Four of these columns carry the sliding doors of a robot's cabinet and tie its deck to its roof. Datum: centre of the foot, z up, y toward the door's rail.

Deck and roof are 630 apart, each with 5.5 mm holes at x ±10, y 0. The face at y 10 carries, all on x 0 and all with M3 screws:
- a door rail 12 wide, screws every 50 from z 71 to 371
- rubber buffers at z 52.8 and 389.2
- sensors at z 41 and 401, on two of the columns
- a belt idler's plate at z 434 and 464

Two of the columns also hold a cover plate on one side, x 15 or −15 depending on the column, with M4 at y 5.5, z 26, 314 and 599, and a shelf on the face at y −10, with M4 at z 330.

Allow for a person leaning on the door with 100 N at mid-height. Keep to 32 × 22 in plan. 8,000 a year; one version for all four places.

Every hole lies on a few straight lines along the column, so an extrusion can put metal exactly there and leave the rest hollow. The section is 30 × 20 mm in 6063-T6, sawn to 630 mm, then drilled and tapped in a jig.

A web 6 mm wide runs behind the rail's centre line and gives the M3 screws 8 mm of thread; a plain tube's wall would give 2.5. The shelf's M4 uses the same web from the other side. The side walls are 5 mm thick for the cover plate's M4 threads. Two round ports at x ±10 run the whole length, so each end only needs tapping M5.

The cover plate's holes are made on both sides, so one piece serves all four places when turned round.

With 100 N at mid-height and the ends taken as free to turn, the moment is 15.8 N m. Even in the section's weaker direction, with about 1,600 mm³, that is 10 MPa, with a sag of about 0.5 mm, so the rail stays straight enough to run.

The model, in build123d:

```python
"""Rail upright."""

from build123d import *

SILL_Z = 283
JAMB_SCREW_Z = (312, 600, 885)
DECK_T = 3
DECK_Z = SILL_Z + DECK_T
UPRIGHT, UPRIGHT_L, PORT_PITCH, UPRIGHT_SIDE_HOLE = (30, 20), 630, 20, 5.5
SHELF_SCREW_Z = 616
DOOR_TRAVEL, RAIL_Z = 279, 507
RAIL_PITCH = 25
CARRIAGE_L = 45.4
RAIL_L = DOOR_TRAVEL + CARRIAGE_L
RAIL_SCREW_Z = [RAIL_Z + 2 * RAIL_PITCH * k for k in range(-3, 4)]
BUFFER_D = 12
BUFFER_Z = [RAIL_Z + s * (RAIL_L + BUFFER_D) / 2 for s in (-1, 1)]
SENSOR_Z = (327, 687)
SHAFT_Z = 258
BELT_PITCH = 3
BELT_TEETH = 342
PULLEY_TEETH = 24
BELT_SPAN = (BELT_TEETH - PULLEY_TEETH) * BELT_PITCH / 2
IDLER_Z = SHAFT_Z + BELT_SPAN
IDLER_PITCH = 30
PITCH = {3: 0.5, 4: 0.7, 5: 0.8, 6: 1, 8: 1.25}
SIDES = (1, -1)
UP = (0, 0, 1)
DOWN = (0, 0, -1)
LEFT = (0, 1, 0)
RIGHT = (0, -1, 0)


def spot(point, z, x=None):
    """A place at the point, with its z (and x) axis along the given way."""
    return Location(Plane(origin=point, z_dir=z, x_dir=x))


def turned(profile):
    """A round piece about z, from the radius and height of each corner."""
    with BuildPart() as piece:
        with BuildSketch(Plane.XZ):
            with BuildLine():
                Polyline(*profile, close=True)
            make_face()
        revolve(axis=Axis.Z)
    return piece.part


def tapped_hole(point, way, d, depth):
    """A blind thread, with its core hole three pitches deeper and the drill's point."""
    core, deep = d - PITCH[d], depth + 3 * PITCH[d]
    return spot(point, way) * turned([(0, 0), (d / 2, 0), (d / 2, depth), (core / 2, depth), (core / 2, deep), (0, deep + 0.3 * core)])


def upright_section():
    """A hollow section with a web for the rail's screws and two ports for the end screws."""
    width, depth = UPRIGHT
    with BuildSketch() as voids:
        Rectangle(width - 10, depth - 5)
        Rectangle(6, depth, mode=Mode.SUBTRACT)
        with GridLocations(PORT_PITCH, 0, 2, 1):
            Circle(3.8, mode=Mode.SUBTRACT)
        fillet(voids.vertices(), 0.8)
    with BuildSketch() as section:
        RectangleRounded(width, depth, 1)
        add(voids.sketch, mode=Mode.SUBTRACT)
        with GridLocations(PORT_PITCH, 0, 2, 1):
            Circle((5 - PITCH[5]) / 2, mode=Mode.SUBTRACT)
    return section.sketch


def upright_threads(side_z, face_z):
    """Mouth, way, size and depth of the threads in an upright's ends, sides and outer face, and of the one for the shelf."""
    width, depth = UPRIGHT
    return [*[((s * PORT_PITCH / 2, 0, z), way, 5, 16) for z, way in ((0, UP), (UPRIGHT_L, DOWN)) for s in SIDES],
            *[((s * width / 2, UPRIGHT_SIDE_HOLE, z - DECK_Z), (-s, 0, 0), 4, 7) for s in SIDES for z in side_z],
            *[((0, depth / 2, z - DECK_Z), RIGHT, 3, 8) for z in face_z], ((0, -depth / 2, SHELF_SCREW_Z - DECK_Z), LEFT, 4, 8)]


UPRIGHT_FACE_Z = sorted([*RAIL_SCREW_Z, *BUFFER_Z, *SENSOR_Z, *[IDLER_Z + s * IDLER_PITCH / 2 for s in SIDES]])
side_z = JAMB_SCREW_Z
face_z = UPRIGHT_FACE_Z

with BuildPart() as bar:
    extrude(upright_section(), amount=UPRIGHT_L, dir=UP)
    add([tapped_hole(*hole) for hole in upright_threads(side_z, face_z)], mode=Mode.SUBTRACT)

result = bar.part
```
